- Joins a cabin door's hinge knuckle to a fixed lug. Each door has three, and there are nine doors: 4050 pins a year.
- Datum: the top face of the lug's upper ear; the pin goes in from above.
- Lug: two ears, each 4 thick with a 10.00 hole, 65 over their outer faces.
- Knuckle between them: 54 high, bore 10.3. It turns with the door and stands on the lower ear.
- The pin must not turn in the upper ear, work upward or fall through.
- Sideways load: up to 4 kN, when a gust catches an open door.
- Outdoors for decades, seldom greased. There is at least 310 mm of free height above for fitting.

Rust would seize this joint, so the pin is stainless; grade 303 turns freely in these numbers.

The pin has two diameters. The top 4 mm, in the upper ear, is 10.04: a press fit that stops it turning and creeping up. Below that it is 9.96, free in the knuckle and the lower ear, so only the last 4 mm of the stroke needs force. A 2 mm lead at the tip finds the holes.

Under the head it is 71 long and shows 6 below the lower ear. The head, 16 across and 5 high, stops it from falling through. In double shear 4 kN gives 4000 / (2 x 78) = 26 MPa.

CAD program (build123d, mm):

```python
"""Hinge pin. Tight in the upper ear, free in the knuckle and the lower ear."""

import math
from build123d import *

HINGE_PIN_D = 10
KNUCKLE_H = 54
KNUCKLE_PLAY = 3
LUG_T = 4
LUG_H = KNUCKLE_H + KNUCKLE_PLAY + 2 * LUG_T
HINGE_PIN_L = LUG_H + 6
PIN_HEAD_D = 16
PIN_HEAD_H = 5
PRESS_FIT = 0.04
Z = Vector(0, 0, 1)
ORIGIN = (0, 0, 0)


def outline(points):
    """A closed sketch through (u, v) corners; (u, v, radius) is a rounded one."""
    spots, corners = [Vector(*p[:2]) for p in points], []
    for k, (point, at) in enumerate(zip(points, spots)):
        back, on = (spots[k - 1] - at).normalized(), (spots[(k + 1) % len(spots)] - at).normalized()
        radius, half = point[2] if len(point) > 2 else 0, math.radians(back.get_angle(on)) / 2
        reach = radius / math.tan(half)
        corners.append([at + back * reach, at + (back + on).normalized() * (radius / math.sin(half) - radius), at + on * reach] if radius else [at])
    sides = [Edge.make_line(a[-1], b[0]) for a, b in zip(corners[-1:] + corners, corners) if (b[0] - a[-1]).length > 1e-6]
    with BuildSketch() as sketch:
        make_face(sides + [Edge.make_three_point_arc(*corner) for corner in corners if len(corner) > 1])
    return sketch.sketch


def turned(profile, at=ORIGIN, along=Z, mode=Mode.ADD):
    """Revolves a closed (radius, height) profile about an axis."""
    revolve(Plane(at, z_dir=along).location * Plane.XZ.location * outline(profile), Axis(at, along), mode=mode)


tight, free, end = (HINGE_PIN_D + PRESS_FIT) / 2, (HINGE_PIN_D - PRESS_FIT) / 2, -HINGE_PIN_L
with BuildPart() as piece:
    turned([(0, end), (free - 1, end), (free, end + 2), (free, -LUG_T - 1), (tight, -LUG_T), (tight, 0), (PIN_HEAD_D / 2, 0), (PIN_HEAD_D / 2, PIN_HEAD_H - 2), (PIN_HEAD_D / 2 - 2, PIN_HEAD_H), (0, PIN_HEAD_H)])

result = piece.part
```
